- The conductor of a two-pole induction motor's rotor: currents induced in it give 1.3 N·m at about 2,800 rpm.
- Rotor core: 57.4 mm diameter, 60 mm long, with 22 closed openings of about 32 mm² each, twisted by 15° from end to end. They lie between 16.5 and 27.9 mm from the axis. The cage fills them and joins them electrically at both ends.
- Shaft, added later: a 22 mm collar touches the core's front face; behind the core the shaft is 19.6 mm.
- Stator bore 58 mm. Beyond each end of the core, 20 mm of length is free.
- Quantity: 10,000 a year.

The bars are twisted and closed in, so they can't be pushed in as rods. The cage is die cast into the core, which stands in the die as an insert. I use A380, which casts well but conducts less than half as well as pure aluminium. The conductors must therefore be large, and the motor slips somewhat more under load.

The core's openings set the bars. The two end rings are free, and they collect current from bar to bar. With 22 bars and two poles a ring carries 1 / (2 × sin(180° / 22)) = 3.5 times the current of one bar, so it needs 3.5 × 32 = 112 mm². A ring 7 mm thick, from 11.5 to 28.2 mm radius, has about 113 mm².

The inner edge clears the shaft's collar by 0.5 mm. The outer edge lies 0.5 mm below the core's surface, so it stays out of the air gap. Both edges slope by 0.5 mm so that the rings leave the die.

The part in CadQuery (millimetres):

```python
"""Cage."""

import cadquery as cq

CORE_L = 60
SLOTS = 24
BARS, BAR_R, BAR_W, END_RING_R, END_RING_T = 22, (17.3, 25.8), (1.6, 4.1), (11.5, 28.2), 7  # pear-shaped bars between parallel teeth
SKEW = 360 / SLOTS  # of the bars, one stator slot


def cage_bars():
    (foot, head), (foot_r, head_r) = BAR_R, (BAR_W[0] / 2, BAR_W[1] / 2)
    bar = (
        cq.Workplane("XY", origin=(0, 0, -CORE_L / 2))
        .moveTo(foot, foot_r)
        .threePointArc((foot - foot_r, 0), (foot, -foot_r))
        .lineTo(head, -head_r)
        .threePointArc((head + head_r, 0), (head, head_r))
        .close()
        .twistExtrude(CORE_L, SKEW)
    )
    return cq.Workplane("XY").polarArray(0, 0, 360, BARS).eachpoint(bar.val())


(inside, outside), z = END_RING_R, CORE_L / 2
ring_section = (
    cq.Sketch()
    .polygon([
        (inside, z),
        (outside, z),
        (outside - 0.5, z + END_RING_T),
        (inside + 0.5, z + END_RING_T),
        (inside, z),
    ])
    .vertices(">Y")
    .fillet(1)
)
cage = (
    cq.Workplane("XZ")
    .placeSketch(ring_section)
    .revolve(360, (0, 0, 0), (0, 1, 0))
    .mirror("XY", union=True)
    .union(cage_bars())
)

result = cage
```
